A robotic mower has a steering motor above each front wheel, and each motor needs a rainproof cap; that makes 40,000 a year, for left and right. Heights count from the flat roof of the arm below and lengths from the steering axis: an oblong collar, of radius 21.15 about the axis and about a point 54 mm inboard, rises to 8.5 and carries a sealing cord 2 mm thick on a shoulder at 3.5, while two 3.3 mm holes, 27 mm to each side of the axis, open upward on pads at -7.5 and are reached from below. These holes lie outside the cord, so each has a recess round it, 5.9 mm across and 0.75 deep, for an O-ring 1 mm thick that the cap must press. The motor, 37 mm across and centred 50 mm inboard, reaches 19.5, a cable loop over the axis reaches 11, the roof slopes down by 0.18 mm per mm outboard of a line 50 mm inboard, and a neighbouring cover stands 29.5 mm from the collar's inboard centre.

The cap follows the collar: an oblong of radius 25 about the same two centres, injection-moulded in ASA for outdoor use. With a wall of 2.2 mm its inner face lies at radius 22.8, which presses the 2 mm cord into about 1.6. Three pairs of short ribs inside end 0.2 mm above the cord and keep it on its shoulder.

The screws, 27 mm from the axis, fall outside that oblong, so a round foot of radius 35 covers them and holds their bosses. These are 7 mm across at their ends, which close the recesses and press the O-rings from 1 mm to 0.75. The lower edge is cut to both planes of the arm's roof.

The top rises toward the inboard end, which leaves about 2 mm over the motor at its tightest edge and lets rain run off outboard. The shape is symmetric across the arm, so one mould serves left and right.

CAD program (FreeCAD, mm):

```python
"""Tower cap. The steering axis is at x = y = 0, x points outboard, and the flat roof of the arm lies at z = 254."""

import math
import FreeCAD as App
import Part
from FreeCAD import Vector


def lean(height, draft=1):
    return height * math.tan(math.radians(draft))


SMALL_PILOT = 2.3
SMALL_BOSS = 6.2
ARM_TOP = 254
ARM_Z = 245
ARM_SLOPE = 0.18
CAP_SEAL_Z, CAP_SEAL_IN, CAP_PAD_Z = 258.5, 3, (241.5, 246.5)
CAP_RING_R, CAP_RING_Z, CAP_R, CAP_L, CAP_Z, CAP_SLOPE, CAP_BOSS_V = 35, 258, 25, 54, 274.5, 0.105, 27

CAP_SCREWS = [(0, CAP_BOSS_V), (0, -CAP_BOSS_V)]


def oblong(z0, z1, inset=0):
    """The drafted oblong from z0 to z1, moved inward by inset at the height of the ring."""
    wires = []
    for z in (z0, z1):
        r = CAP_R - inset - lean(z - CAP_RING_Z)
        a, b = Vector(0, -r, z), Vector(0, r, z)
        c, d = Vector(-CAP_L, r, z), Vector(-CAP_L, -r, z)
        wires.append(Part.Wire([
            Part.Arc(a, Vector(r, 0, z), b).toShape(),
            Part.LineSegment(b, c).toShape(),
            Part.Arc(c, Vector(-CAP_L - r, 0, z), d).toShape(),
            Part.LineSegment(d, a).toShape(),
        ]))
    return Part.makeLoft(wires, True, True)


def ring(r0, r1, z0, z1, radius):
    """A round plate, r0 at z0 and r1 at z1, with a rounded upper edge."""
    cone = Part.makeCone(r0, r1, z1 - z0, Vector(0, 0, z0))
    return cone.makeFillet(radius, [e for e in cone.Edges if e.BoundBox.ZMin > z0 + 1])


def roof(points):
    """All that lies under a line of points (x, z)."""
    outline = [(points[0][0], 200), *points, (points[-1][0], 200)]
    wire = Part.makePolygon([Vector(x, -50, z) for x, z in outline + outline[:1]])
    return Part.Face(wire).extrude(Vector(0, 100, 0))


def rib(x, z0, z1, draft=0.6):
    """A cross rib that grows toward z1 by the draft."""
    wires = []
    for z in (z0, z1):
        u, v = 0.6 + lean(z - z0, draft), 30 + lean(z - z0, draft)
        spots = [(x + u, -v), (x + u, v), (x - u, v), (x - u, -v), (x + u, -v)]
        wires.append(Part.makePolygon([Vector(px, py, z) for px, py in spots]))
    return Part.makeLoft(wires, True, True)


def top(drop=0):
    return roof([(x, CAP_Z - CAP_SLOPE * x - drop) for x in (-100, 50)])


bend = (ARM_Z - ARM_TOP) / ARM_SLOPE
seat = roof([(-100, ARM_TOP), (bend, ARM_TOP), (50, ARM_Z - ARM_SLOPE * 50)])
low = ARM_Z - 10

cap = oblong(low, 290).common(top())
cap = cap.makeFillet(1.5, [e for e in cap.Edges if e.BoundBox.ZMin > CAP_RING_Z])
cap = cap.fuse(ring(CAP_RING_R + 0.4, CAP_RING_R, low, CAP_RING_Z, 3.5)).removeSplitter()

cavity = oblong(low - 1, 290, 2.2).common(top(2.2))
cavity = cavity.fuse(ring(CAP_RING_R - 1.8, CAP_RING_R - 2.2, low - 1, CAP_RING_Z - 2.2, 1.3)).removeSplitter()
for x, y in CAP_SCREWS:
    r, height = (SMALL_BOSS + 0.8) / 2, CAP_RING_Z - CAP_PAD_Z[1]
    cavity = cavity.cut(Part.makeCone(r, r + lean(height, 0.5), height, Vector(x, y, CAP_PAD_Z[1])))

# ribs that hold the seal down
inside = oblong(CAP_RING_Z, 291, CAP_SEAL_IN + 0.5)
for x in (0, -20, -40):
    cavity = cavity.cut(rib(x, CAP_SEAL_Z + 1.2, 290).cut(inside))

cap = cap.cut(cavity).cut(seat)

# cored pilot holes for thread-forming screws, with a lead-in at the mouth
z0, z1 = CAP_PAD_Z[1], CAP_RING_Z - 2.5
r = SMALL_PILOT / 2
for x, y in CAP_SCREWS:
    cap = cap.cut(Part.makeCone(r + 0.4, r + 0.05, 0.6, Vector(x, y, z0)))
    cap = cap.cut(Part.makeCone(r + 0.05, r + 0.05 - lean(z1 - z0, 0.5), z1 - z0 - 0.6, Vector(x, y, z0 + 0.6)))

result = cap.removeSplitter()
Part.show(result)
```
